This is the top deck of a small robot's turret. It joins the arm's guide, the arm's motor and the turret's posts.

Datum: turning axis and top face; y runs along the arm.
- Below: four posts at (±27, ±30), spigots 5.95 mm across and 2 mm long, M4 threads.
- Below: NEMA 14 motor at (9.5, 4.5), shaft up, 22 mm pilot, M3 threads on a 26 mm square.
- On top: a flat steel saddle with 3 mm dowels at (-15, -8.5) and (-15, 17.5), and M3 screws at x = -15.2 and 12.5, y = -29.5 and 27. Four screw heads, 5.7 mm across, stand 1.65 mm out of its underside at (-11 and 4, -3.5 and 12.5).
- The dowels set the gear mesh with the motor; no adjustment.
- M2.5 threads: cover (0, ±42), circuit board (-48, 1) and (-22, 1).
- A 5.5 mm flat cable rises at (-14.7, -20.8).
- Load: 6 N m about the axis.
- Round cover, 60 mm inside radius.
- 3,000 a year.

Everything here is a position in one plane, so I use a flat plate: 5052-H32, laser-cut, with the holes that matter finished on a mill. The motor's bore of 22.03 mm, the dowel hole and the dowel slot are cut in one set-up, so the mesh needs no adjustment.

The first dowel enters a 3.02 mm hole. The second enters a slot 4 mm long that points at the first, so the pair sets the angle while its spacing may vary.

The plate is 4 mm thick. That gives the M3 threads eight turns, and leaves 2.3 mm under the motor's countersunk heads, which must not lift the saddle. Pockets 1.9 mm deep clear the saddle's own screw heads.

The four spigot holes are reamed to 6 mm. At 40 mm from the axis, 6 N m puts about 37 N on each. The outline is a 66 × 72 mm rectangle with tongues for the cover's screws and the board, all inside the round cover.

The part in FreeCAD (millimetres):

```python
"""Chassis. The origin lies on the turning axis, in the plate's underside; the top face is at z = 4."""

import FreeCAD as App
import Part
from FreeCAD import Vector

DOWEL_D = 3
DOWEL_SLIP = 3.02
DOWEL_SLOT_L = 4  # a pair's second dowel slips into a slot that points at the first, so that their distance is free
MOTOR_PILOT = 22  # NEMA 14 and 17
NEMA14 = dict(side=35, length=28, holes=26, deep=4.5, corner=4, caps=(7, 8))
CHASSIS_T = 4
STANDOFF_X = 27
STANDOFF_Y = 30
SPIGOT_HOLE = 6
STANDOFFS = [(x * STANDOFF_X, y * STANDOFF_Y) for x in (-1, 1) for y in (-1, 1)]
LID_SCREW_Y = 42
LINK_L = 34
LINK_HOLES = [(-13, -7), (13, -7)]
TURRET_LINK = (-35, -6)
GUIDE_X = -3.5
BLOCK_Y = 4.5
BLOCK_W = 20
BLOCK_PITCH = (15, 16)
SADDLE_T = 2
BLOCK_SCREWS = [(GUIDE_X + i * BLOCK_PITCH[0] / 2, BLOCK_Y + j * BLOCK_PITCH[1] / 2) for i in (-1, 1) for j in (-1, 1)]
SADDLE_DOWELS = [(GUIDE_X - (BLOCK_W + DOWEL_D) / 2, BLOCK_Y + j * 13) for j in (-1, 1)]  # the block lies against them, and they stand in the chassis: that sets the mesh
SADDLE_SCREWS = [(x, y) for x in (-15.2, 12.5) for y in (-29.5, 27)]
MAST_X = -13.5
MAST_REAR = -24
MAST_STEM = 6.5
PINION_X = 9.5
PINION_Y = 4.5
RIBBON_W = 5.5
RIBBON_T = 0.3
RISER_X, RISER_Y = MAST_X - (SADDLE_T + RIBBON_T) / 2, MAST_REAR + MAST_STEM / 2


def slot(x, y, length, width):
    """A slot through the plate, centred on (x, y) and long in y."""
    r = width / 2
    h = length / 2 - r
    a, b = Vector(x + r, y - h, 0), Vector(x + r, y + h, 0)
    c, d = Vector(x - r, y + h, 0), Vector(x - r, y - h, 0)
    wire = Part.Wire([
        Part.LineSegment(a, b).toShape(),
        Part.Arc(b, Vector(x, y + h + r, 0), c).toShape(),
        Part.LineSegment(c, d).toShape(),
        Part.Arc(d, Vector(x, y - h - r, 0), a).toShape(),
    ])
    return Part.Face(wire).extrude(Vector(0, 0, CHASSIS_T))


def dowel_slot(x, y):
    """A milled slot, as wide as the reamed hole that slips over a dowel."""
    return slot(x, y, DOWEL_SLOT_L, DOWEL_SLIP)


def square(pitch, x=0, y=0):
    return [(x + i * pitch / 2, y + j * pitch / 2) for i in (-1, 1) for j in (-1, 1)]


TURRET_LINK_SCREWS = [(TURRET_LINK[0] + x, TURRET_LINK[1] - y) for x, y in LINK_HOLES]
CHASSIS_TAPS = [(x, y, 2.5) for x, y in [*TURRET_LINK_SCREWS, (0, -LID_SCREW_Y), (0, LID_SCREW_Y)]] + [(x, y, 3) for x, y in SADDLE_SCREWS]
CHASSIS_REAMED = [(x, y, SPIGOT_HOLE) for x, y in STANDOFFS] + [(*SADDLE_DOWELS[0], DOWEL_SLIP)]
RADIAL_MOTOR_SCREWS = square(NEMA14["holes"], PINION_X, PINION_Y)
PILOT_BORE, SINK_D, HEAD_ROOM_D, HEAD_ROOM = MOTOR_PILOT + 0.03, 6.8, 6.5, 1.9  # for the motor's pilot, for a countersunk M3, and for the heads of the block's screws


def countersunk(x, y):
    """A hole for an ISO 10642 screw M3."""
    sink = SINK_D / 2 - 1.7
    shank = Part.makeCylinder(1.7, CHASSIS_T - sink, Vector(x, y, 0))
    head = Part.makeCone(1.7, SINK_D / 2, sink, Vector(x, y, CHASSIS_T - sink))
    return shank.fuse(head)


def centred_box(length, width, x=0, y=0):
    return Part.makeBox(length, width, CHASSIS_T, Vector(x - length / 2, y - width / 2, 0))


def chassis_plate(bore):
    plate = centred_box(2 * STANDOFF_X + 12, 2 * STANDOFF_Y + 12).multiFuse([
        centred_box(16, 2 * LID_SCREW_Y + 12),
        centred_box(LINK_L + 2, 12, TURRET_LINK[0], TURRET_LINK_SCREWS[0][1]),
    ]).removeSplitter()
    plate = plate.makeFillet(4, [e for e in plate.Edges if e.BoundBox.ZLength > CHASSIS_T / 2])
    plate = plate.cut(Part.makeCylinder(bore / 2, CHASSIS_T, Vector(PINION_X, PINION_Y, 0)))
    return plate.cut(slot(RISER_X, RISER_Y + 0.5, RIBBON_W + 4, 4))


plate = chassis_plate(PILOT_BORE)
for x, y, d in CHASSIS_TAPS + CHASSIS_REAMED:
    plate = plate.cut(Part.makeCylinder(d / 2, CHASSIS_T, Vector(x, y, 0)))
plate = plate.cut(dowel_slot(*SADDLE_DOWELS[1]))
for x, y in BLOCK_SCREWS:
    plate = plate.cut(Part.makeCylinder(HEAD_ROOM_D / 2, HEAD_ROOM, Vector(x, y, CHASSIS_T - HEAD_ROOM)))
for x, y in RADIAL_MOTOR_SCREWS:
    plate = plate.cut(countersunk(x, y))

result = plate
Part.show(result)
```
